We need a skin to close the front and both ends of the wide, flat gearbox that carries a combat robot's discs. The structure inside bears the loads; the skin keeps debris out. From the gearbox's centre, x forward: lid and floor are 10 mm plates with outer faces at heights of ±63, front edges at x 85.5, ends at ±318.9 across, and front corners of 9 mm radius. The back plate's rear face is at x -88, and its ends are at ±318.9 too. A separate nose plate, 230 x 132 mm, lies against the skin's front, and its M5 screws pass through at 0 and ±89 across, at heights of ±58. With that plate off, a 30 mm wide belt, 35 mm right of centre, and a coupling 45 mm across and 75 long, 42 mm left of it, are changed from the front. One is needed.

Three sides of a box with no load to carry suit one strip of sheet bent to a U. It is 5052-H32, which bends without cracking, 2.5 mm thick and laser cut with all its holes before bending.

The inside radius is 8 mm against the plates' 9 mm corners, so the bends never ride on the corners. The legs stand 0.6 mm clear of lid and floor at each end, which lets the U slide on from the front. They run back to x -88 and cover the ends of the back plate.

Fourteen holes of 5.5 mm lie along the front at heights of ±58. Six are shared with the nose plate, and eight at ±178 and ±267 hold the skin itself. The legs have no screws and rely on their own stiffness.

A 180 x 70 mm window with 10 mm corners opens the front for belt and coupling. The nose plate covers it fully.

The part in OpenSCAD (millimetres):

```openscad
// Gearbox wrap.

$fn = 96;
eps = 0.1;

SIDES = [-1, 1];  // below, above
CLEAR_M5 = 5.5;
PLATE_T = 10;  // lid and floor
POCKET_R = 10;
// halves
BOX_X = 88;
BOX_Y = 322;
BOX_Z = 63;
WRAP_T = 2.5;
WRAP_R = 8;
WRAP_Y = BOX_Y - WRAP_T;
LID_FRONT = BOX_X - WRAP_T;
WRAP_SCREW_Y = [-267, -178, 178, 267];
NOSE_SCREW_Y = [-89, 0, 89];
BOX_SCREW_Z = BOX_Z - PLATE_T / 2;
NOSE_WINDOW = [180, 70];

// Area within one face of the sheet, with bends of radius r at the front.
module outline(r, back = 0) {
    y = WRAP_Y - WRAP_R + r;
    hull() {
        translate([-BOX_X - back, -y])
            square([1, 2 * y]);
        for (side = SIDES)
            translate([LID_FRONT - WRAP_R, side * (WRAP_Y - WRAP_R)])
                circle(r);
    }
}

// The section of the bent sheet.
module bent() {
    difference() {
        outline(WRAP_R + WRAP_T);
        outline(WRAP_R, back = 1);
    }
}

// Holes through the front of the sheet.
module pierce(d, t) {
    for (y = concat(WRAP_SCREW_Y, NOSE_SCREW_Y), up = SIDES)
        translate([LID_FRONT, y, up * BOX_SCREW_Z])
            rotate([0, 90, 0])
                cylinder(d = d, h = 2 * t + 2, center = true);
}

module rounded_rectangle(size, r) {
    offset(r = r)
        square([size[0] - 2 * r, size[1] - 2 * r], center = true);
}

difference() {
    linear_extrude(height = 2 * BOX_Z, center = true)
        bent();

    pierce(CLEAR_M5, WRAP_T);

    // belt and coupling are changed through it
    translate([LID_FRONT - eps, 0, 0])
        rotate([90, 0, 90])
            linear_extrude(height = WRAP_T + 2 * eps)
                rounded_rectangle(NOSE_WINDOW, POCKET_R);
}
```
